3,000 of these are needed a year to carry the rotor and propeller of a flooded sea-water motor. Measured from the mounting face toward the propeller, 8 mm bearings sit at 0 to 7 and 46.5 to 56.5, and the shaft must slide through them by hand. A 0.5 mm shim follows, then a DIN 6799 size 7 clip, 0.9 mm thick, at 57. The rotor cap, bore 7.97, is pressed on from 57.9 to 68 and has M4 set screws at 64.5 from 0° and 180°. Behind the face a collar with an 8 mm bore reaches to -7; its M4 screw, at -3.4 and 180°, must allow 0.3 mm of adjustment each way. The propeller hub is 18 mm long, with an 8 mm bore, flats 7 mm apart and an M4 end screw. Thrust is 100 N either way and torque 1.7 N m.

Sea water wets the shaft at both ends, so it is 316. I buy rod already ground to 7.99 mm: it slides through the bearings and is 0.02 mm tight in the cap. Only the ends and the clip groove are turned. The ends are 7.95 mm, so they lead easily into bearings and cap.

The groove is 7 mm across and 0.95 mm wide. The clip bears on its shoulder with three lugs only. Without the reliefs between them it would cover about 8.4 mm²; if the lugs keep just a third of that, 2.8 mm², 100 N gives 36 MPa, against a yield of about 200 MPa for 316.

Milled notches 4.6 mm long catch the 4 mm screws and leave the collar its 0.3 mm each way. The cap's two notches are closed in by its hub. The propeller flats start at 68.5 mm, clear of the cap, so no crevice leads into its bore. They run to the end at 86 mm, which has 8 mm of M4 thread. There 1.7 N m gives about 28 MPa of shear, with the thread hole counted.

The model, in build123d:

```python
"""Shaft."""

import functools
import math
from build123d import *

LEAD_IN = 0.3
SHAFT_D = 8
M4 = 4
M4_CORE = 3.3
SINK_D = 4.9  # at the mouth of every M4 hole
DRILL_POINT = 118
TUBE_TOP = 56.5
HUB_TOP = 68
HUB_SCREW_Z = 64.5
COLLAR_PROUD = 7
COLLAR_SCREW_Z = -3.4
SHIM_T = 0.5
CLIP_GROOVE = 7
CLIP_T = 0.9
CLIP_PLAY = 0.05
CLIP_Z = TUBE_TOP + SHIM_T
JOURNAL_D = 7.99  # rod sold ground to 8 g6, which slides through the bearings by hand
SLIP_D = 7.95  # under the collar and the propeller; these ends lead the shaft into bearings and cap
SHAFT_TOP = 86
FLAT = 3.5  # from the axis
NOTCH_L, NOTCH_FLOOR = 4.6, 3  # catches the collar's screw 1 deep, with 0.3 each way to set the end play
FLATS_Z = HUB_TOP + 0.5  # clear of the hub, so that no crevice leads into its bore
END_THREAD, END_DRILL = 8, 11  # M4 for the propeller's screw


def corners_at(sketch, *points):
    """The corners of a section that lie at these (radius, z)."""
    return [sketch.vertices().sort_by_distance((r, z, 0))[0] for r, z in points]


def blind_thread(thread, drill):
    """A countersunk blind M4 hole with its drill point, from z = 0 upward."""
    point = M4_CORE / 2 / math.tan(math.radians(DRILL_POINT / 2))
    with BuildPart() as hole:
        with BuildSketch(Plane.XZ):
            Polygon((0, 0), (SINK_D / 2, 0), (M4 / 2, (SINK_D - M4) / 2), (M4 / 2, thread), (M4_CORE / 2, thread),
                    (M4_CORE / 2, drill), (0, drill + point), align=None)
        revolve(axis=Axis.Z)
    return hole.part


@functools.cache
def make_shaft():
    """One ground diameter through bearings and cap."""
    end_hole, groove_top = blind_thread(END_THREAD, END_DRILL), CLIP_Z + CLIP_T + CLIP_PLAY
    with BuildPart() as shaft:
        with BuildSketch(Plane.XZ) as section:
            Polygon((0, -COLLAR_PROUD), (SLIP_D / 2, -COLLAR_PROUD), (SLIP_D / 2, -LEAD_IN), (JOURNAL_D / 2, 0), (JOURNAL_D / 2, CLIP_Z),
                    (CLIP_GROOVE / 2, CLIP_Z), (CLIP_GROOVE / 2, groove_top), (JOURNAL_D / 2, groove_top),
                    (JOURNAL_D / 2, HUB_TOP - LEAD_IN), (SLIP_D / 2, HUB_TOP), (SLIP_D / 2, SHAFT_TOP), (0, SHAFT_TOP), align=None)
            chamfer(corners_at(section, (SLIP_D / 2, -COLLAR_PROUD), (SLIP_D / 2, SHAFT_TOP)), LEAD_IN)
        revolve(axis=Axis.Z)
        # Notch for the collar's screw
        with Locations((-NOTCH_FLOOR, 0, COLLAR_SCREW_Z)):
            Box(SHAFT_D, SHAFT_D, NOTCH_L, align=(Align.MAX, Align.CENTER, Align.CENTER), mode=Mode.SUBTRACT)
        # Two notches for the cap's screws, shut in by the hub, and two flats that drive the propeller
        for z, length in ((HUB_SCREW_Z - NOTCH_L / 2, NOTCH_L), (FLATS_Z, SHAFT_TOP - FLATS_Z)):
            with BuildSketch(Plane.XY.offset(z)):
                with PolarLocations(FLAT, 2):
                    Rectangle(SHAFT_D, SHAFT_D, align=(Align.MIN, Align.CENTER))
            extrude(amount=length, mode=Mode.SUBTRACT)
        with Locations(Location((0, 0, SHAFT_TOP), (180, 0, 0))):
            add(end_hole, mode=Mode.SUBTRACT)
    return shaft.part


result = make_shaft()
```
